The nose leg's housing, 45 mm wide, is held between two upright keels in the belly of an aircraft. Design one keel that serves both sides, two a year.

Give positions in mm aft of the nose and in height from the chord plane. The keel stands between frames, 4 mm thick, whose faces are at 483 and 930. The frames have slots for 3 mm plate, 30 mm high, centred at -100 and -165. A floor lies above at -63, and the belly's inside falls from about -207 in front to -221 behind.

The housing takes M6 screws at 761 and 809, heights -121 and -197. A steering servo takes M4 screws at 860 and 910, heights -140 and -200. A 6 mm pin at 785, height -92, must be driven out sideways in service. An antenna lead leaves sideways at 680, height -135.

The leg pushes up with 2 kN and drags with 600 N at the axle, height -517. Both keels share this.

The leg's drag is the hard load. Its lever to the middle of the housing screws is 517 - 159 = 358 mm, so each keel takes 600 · 0.358 / 2 = 107 N m. Spread over four screws 45 mm from their centre, that is about 600 N each. With the direct loads added it stays under 950 N, or 53 MPa of bearing in 3 mm plate. Plain 6061-T6 is ample.

A flat laser-cut plate needs no bending. Both copies are drilled for the servo, though it hangs on only one, so a single piece serves left and right. Tabs at each end plug into the frames and stop 0.5 mm short of their far faces. The bottom edge follows the belly, to which it is bonded.

A 12 mm hole faces the pin, wide enough for a drift. Ahead of the housing, a window 170 by 70 mm passes the antenna lead and saves mass.

The model, in build123d:

```python
"""Nose keel, drawn flat: x runs aft from the nose, y is the height from the chord plane.
The body's table and the skin's functions keep the aircraft's axes: x to the left, y aft, z up."""

import math
from build123d import *

TOP, BELLY = FACES = 1, -1
DOWN = (0, 0, -1)
FORE = (0, -1, 0)
EDGE_FIT = 0.05
SLOT_PLAY = 0.2
CLEAR = {3: 3.4, 4: 4.5, 5: 5.5, 6: 6.6, 8: 8.4, 12: 12.5}
SWEEP = 32
CHORD = 610
TAN, COS, SIN = (f(math.radians(SWEEP)) for f in (math.tan, math.cos, math.sin))
APEX_Y = 210  # where the leading edges would meet
JOINT_X = 485
KINK_X = 1260
WING_Z = 62
KINK_Y = APEX_Y + TAN * KINK_X
EDGE_HALF = 1.5  # half the thickness of a trailing edge
BODY_LENGTH, TAIL_SWEEP, TAIL_ROUND = 2286, 22, 20
NOSE_SLOPE, NOSE_ROUND, GLOVE_BLEND = 2.1, 160, 30
SHELL_WALL = 3.4
BODY_ROWS = {  # x, height, y of the crest, fullness ahead of it, hollowness behind it
    TOP: [(0, 188, 1050, 2.3, 1.7), (120, 184, 1060, 2.4, 1.8), (240, 167, 1080, 2.5, 2.0), (360, 141, 1105, 2.4, 2.2),
          (485, 122, 1130, 2.4, 2.5), (600, 114, 1150, 2.4, 2.7)],
    BELLY: [(0, 225, 940, 2.9, 1.5), (120, 220, 955, 2.9, 1.5), (240, 192, 1000, 2.4, 1.6), (360, 130, 1050, 2.2, 1.8),
            (485, 85, 1100, 2.4, 2.0), (600, 70, 1140, 2.4, 2.2)],
}
FRAME_T, RIB_T, TAB = 4, 3, 30
NOSE_FRAME_Y, FRONT_FRAME_Y, MID_FRAME_Y, REAR_FRAME_Y = 481, 932, 1543, 1787
NOSE_BAY, MID_BAY, AFT_BAY = [(a + FRAME_T / 2, b - FRAME_T / 2)
                              for a, b in ((NOSE_FRAME_Y, FRONT_FRAME_Y), (FRONT_FRAME_Y, MID_FRAME_Y), (MID_FRAME_Y, REAR_FRAME_Y))]
KEEL_GAP = 45
KEEL_X = (KEEL_GAP + RIB_T) / 2
KEEL_TABS = (-165, -100)
FLOOR_Z = -63
KEY_HOLE_D = 12
PANEL_WALL = 2.7
NORMAL_CHORD = CHORD * COS
SKIN_FRONT = 70
SKIN_REAR = 385
SKIN_REAR_H = 15.5
CREST_N = 195
CREST_H = {TOP: 32, BELLY: 27}
SKIN_R = {f: ((SKIN_REAR - CREST_N) ** 2 + (h - SKIN_REAR_H) ** 2) / (2 * (h - SKIN_REAR_H)) for f, h in CREST_H.items()}
LEVER_T = 6
SERVO_T = 30
SERVO_STANDOUT = 5
SERVO_HOLES = [(x, z) for x in (-25, 25) for z in (-40, -100)]
NOSE_AXLE_Y = 785
HOUSING_Z = -213
HOUSING_H = 108
BUSH_FLANGE = 4
HOUSING_SCREWS = [(y, z) for y in (-24, 24) for z in (16, 92)]
COLLAR_H = 18
COLLAR_Z = HOUSING_Z + HOUSING_H + BUSH_FLANGE + 0.3
CROSS_PIN_Z = COLLAR_Z + COLLAR_H / 2
TILLER_Z = -251
STEER_X, STEER_LINK = (KEEL_GAP - SERVO_T) / 2, 100


def blend(rows, x):
    """The values of a table at x, on a smooth curve through its rows."""
    k = max([0, *(i for i in range(len(rows) - 1) if rows[i][0] <= x)])
    a, b, c, d = rows[max(k - 1, 0)], rows[k], rows[k + 1], rows[min(k + 2, len(rows) - 1)]
    step = c[0] - b[0]
    t = (x - b[0]) / step
    return [(1 + 2 * t) * (1 - t) ** 2 * b[i] + t * t * (3 - 2 * t) * c[i]
            + step * t * (1 - t) * ((1 - t) * (c[i] - a[i]) / (c[0] - a[0]) - t * (d[i] - b[i]) / (d[0] - b[0])) for i in range(1, len(b))]


def body_edges(x):
    """Leading and trailing edge of the centrebody: the forebody runs into the wing's glove."""
    forebody, glove = math.hypot(NOSE_SLOPE * x, NOSE_ROUND) - NOSE_ROUND, APEX_Y + TAN * math.hypot(x, TAIL_ROUND)
    tail = BODY_LENGTH - math.tan(math.radians(TAIL_SWEEP)) * (math.hypot(x, TAIL_ROUND) - TAIL_ROUND)
    return (forebody + glove - math.hypot(forebody - glove, GLOVE_BLEND)) / 2, tail


def body_zone(x, s, face):
    """y and z of the centrebody at the fraction s of its chord."""
    front, rear = body_edges(x)
    rows = BODY_ROWS[face]
    height, crest, full, hollow = blend([(-rows[1][0], *rows[1][1:]), *rows], abs(x))
    y = front + s * (rear - front)
    if y < crest:
        return y, face * height * math.sqrt(max(1 - ((crest - y) / (crest - front)) ** full, 0))
    v = (y - crest) / (rear - crest)
    return y, face * (height * (1 - hollow * v ** 2 + (hollow - 1) * v ** 3) + EDGE_HALF * v ** 2)


def aerofoil(n, face):
    """Height of the outer wing's section: a round nose, the arc of the skin, and a wedge."""
    radius = SKIN_R[face]
    if n > SKIN_REAR:
        return SKIN_REAR_H + (EDGE_HALF - SKIN_REAR_H) * (n - SKIN_REAR) / (NORMAL_CHORD - SKIN_REAR)
    if n >= SKIN_FRONT:
        return CREST_H[face] - radius + math.sqrt(radius ** 2 - (n - CREST_N) ** 2)
    height, rise, k = aerofoil(SKIN_FRONT, face), SKIN_FRONT * (CREST_N - SKIN_FRONT) / radius, max(n, 0) / SKIN_FRONT
    return 2 * (height - rise) * math.sqrt(k) + (2 * rise - height) * k


def panel_zone(x, s, face):
    """y and z of the inner wing, ruled from the body's side to the kink."""
    k = (abs(x) - JOINT_X) / (KINK_X - JOINT_X)
    root, kink = body_zone(JOINT_X, s, face), (KINK_Y + s * CHORD, WING_Z + face * aerofoil(s * NORMAL_CHORD, face))
    return tuple(a + k * (b - a) for a, b in zip(root, kink))


def skin(x, y, face, zone=None):
    """z of the skin over a point of the plan, and its outward normal."""
    zone = zone or (body_zone if abs(x) <= JOINT_X else panel_zone)

    def height(x, y):
        front, rear = zone(x, 0, face)[0], zone(x, 1, face)[0]
        return zone(x, (y - front) / (rear - front), face)[1]

    normal = Vector(height(x - 0.5, y) - height(x + 0.5, y), height(x, y - 0.5) - height(x, y + 0.5), 1)
    return height(x, y), normal.normalized() * face


def skin_z(x, y, face, depth=0, zone=None):
    z, normal = skin(x, y, face, zone)
    return z - depth / normal.Z


def inside_z(x, y, face, lining=0):
    """Where a frame or rib ends: just clear of the inside of the skin, or of what lines it."""
    return skin_z(x, y, face, (SHELL_WALL if abs(x) <= JOINT_X else PANEL_WALL) + lining + EDGE_FIT)


def seat(point, axis, across=None):
    return Location(Plane(origin=point, z_dir=axis, x_dir=across))


def steps(start, end, count):
    return [start + (end - start) * k / count for k in range(count + 1)]


def plate(outline, thickness, windows=(), slots=(), holes=()):
    """A flat piece about z = 0, with round-cornered windows and square slots (x, y, w, h), and holes (x, y, d)."""
    with BuildPart() as part:
        with BuildSketch():
            add(outline)
            for x, y, w, h in windows:
                with Locations((x, y)):
                    RectangleRounded(w, h, min(w, h) / 3, mode=Mode.SUBTRACT)
            for x, y, w, h in slots:
                with Locations((x, y)):
                    Rectangle(w + SLOT_PLAY, h + SLOT_PLAY, mode=Mode.SUBTRACT)
            for x, y, d in holes:
                with Locations((x, y)):
                    Circle(d / 2, mode=Mode.SUBTRACT)
        extrude(amount=thickness / 2, both=True)
    return part.part


def room(plan, u, thickness, face, lining=0):
    """How far a plate that stands on plan(u, w) can reach toward the skin."""
    return face * min(face * inside_z(*plan(u, w), face, lining) for w in (-thickness / 2, thickness / 2))


def web(plan, start, end, thickness, top=None, bottom=None, tabs=(), top_lining=0):
    """The outline of an upright plate between the skins, or up to a straight top or bottom."""
    stations = steps(start, end, max(round((end - start) / 20), 6))
    with BuildSketch() as sketch:
        with BuildLine():
            rims = []
            for face, level in ((TOP, top), (BELLY, bottom)):
                if level is None:
                    rims.append(Spline(*[(u, room(plan, u, thickness, face, top_lining if face == TOP else 0)) for u in stations]))
                else:
                    rims.append(Line((start, level), (end, level)))
            for t in (0, 1):
                Line(rims[0] @ t, rims[1] @ t)
        make_face()
        for x, y, w, h in tabs:
            with Locations((x, y)):
                Rectangle(w, h)
    return sketch.sketch


def lengthwise(x):
    return lambda u, w: (x + w, u)


def end_tabs(ends, heights):
    return [(y, z, 2 * FRAME_T - 1, TAB) for y in ends for z in heights]


STEER_SERVO = seat((STEER_X, NOSE_AXLE_Y + STEER_LINK, TILLER_Z + LEVER_T + SERVO_STANDOUT), DOWN, FORE)

holes = [(NOSE_AXLE_Y + y, HOUSING_Z + z, CLEAR[6]) for y, z in HOUSING_SCREWS] + [(NOSE_AXLE_Y, CROSS_PIN_Z, KEY_HOLE_D)]
holes += [(STEER_SERVO.position.Y + y, STEER_SERVO.position.Z - z, CLEAR[4]) for y, z in SERVO_HOLES]

result = plate(web(lengthwise(KEEL_X), *NOSE_BAY, RIB_T, top=FLOOR_Z, tabs=end_tabs(NOSE_BAY, KEEL_TABS)), RIB_T, [(625, -135, 170, 70)],
             holes=holes)
```
